The front wall of our robot's steel hull is only 4 mm thick, and two towing eyes bolt through it. I need a stiffener that carries their pull into the hull's side walls. One goes below the eyes and one above.

Measure from the middle of the hull. The side walls' inner faces are at x = ±256 mm. The eyes are at x = ±90, and the stiffener's centre line runs 30 mm below or above theirs. Each eye has a 44 mm washer inside the wall. Gearboxes stand 23 mm behind the wall's inner face. An 8 mm water hose runs vertically at x = −230, 10 mm behind that face, and must pass through.

The worst pull is 2.4 kN forward on one eye, shared by both stiffeners. The inside of the hull is dry. We need 200 a year.

A straight beam between the side walls does the job, so this is S235 flat bar, sawn to 512 mm and drilled once. It welds to wall and sides without preparation.

The section is 20 x 10 mm with the 20 standing back from the wall, since that is the direction of the pull. It leaves 3 mm to the gearboxes. The 10 mm height leaves 3 mm to the eyes' washers. A 4 mm fillet would foul both, so two places stay free of weld: the edge toward the eyes, for 25 mm either side of each eye's middle, and the rear face at both ends, next to the gearboxes.

Each rib takes 1.2 kN at 166 mm from one end. Treated as a loose beam with no help from the wall, it sees 1,200 × 166 × 346 / 512 = 135 N m. On a section modulus of 667 mm³ that is 202 MPa, under the steel's 235. Welded ends and the wall lower it.

The hose gets a 10 mm hole, 26 mm from the end. That leaves 5 mm of metal on each side of it.

The part in build123d (millimetres):

```python
"""Nose rib."""

from collections import namedtuple
from build123d import *

Holes = namedtuple("Holes", "face spots d depth kind head pitch", defaults=("plain", None, None))


def top(z):
    return Plane.XY.offset(z)


COARSE = {3: 0.5, 4: 0.7, 5: 0.8, 6: 1, 8: 1.25, 10: 1.5, 12: 1.75, 16: 2}
HULL_X = 262
SIDE_T = 6
INNER_X = HULL_X - SIDE_T
NOSE_RIB = (2 * INNER_X, 20, 10)
HOSE_D = 8
HOSE_X = (-216, -230)
RIB_HOLE = Holes(top(NOSE_RIB[2]), [(HOSE_X[1], 0)], HOSE_D + 2, NOSE_RIB[2])


def pitch_of(holes):
    return holes.pitch or COARSE[holes.d]


def pocket(face, d, depth, spots=((0, 0),)):
    """Cuts round, flat-bottomed pockets down from a face."""
    with BuildSketch(face) as sketch:
        with Locations(*spots):
            Circle(d / 2)
    extrude(sketch.sketch, -depth, mode=Mode.SUBTRACT)


def drill(*patterns):
    """Cuts patterns of holes. A blind thread's core hole runs three pitches deeper."""
    for holes in patterns:
        pocket(holes.face, holes.d, holes.depth, holes.spots)
        if holes.kind == "blind tapped":
            pocket(holes.face, holes.d - pitch_of(holes), holes.depth + 3 * pitch_of(holes), holes.spots)
        if holes.head:
            pocket(holes.face, *holes.head, holes.spots)


def make_bar(size, *holes):
    with BuildPart() as part:
        Box(*size, align=(Align.CENTER, Align.CENTER, Align.MIN))
        drill(*holes)
    return part.part


result = make_bar(NOSE_RIB, RIB_HOLE)
```
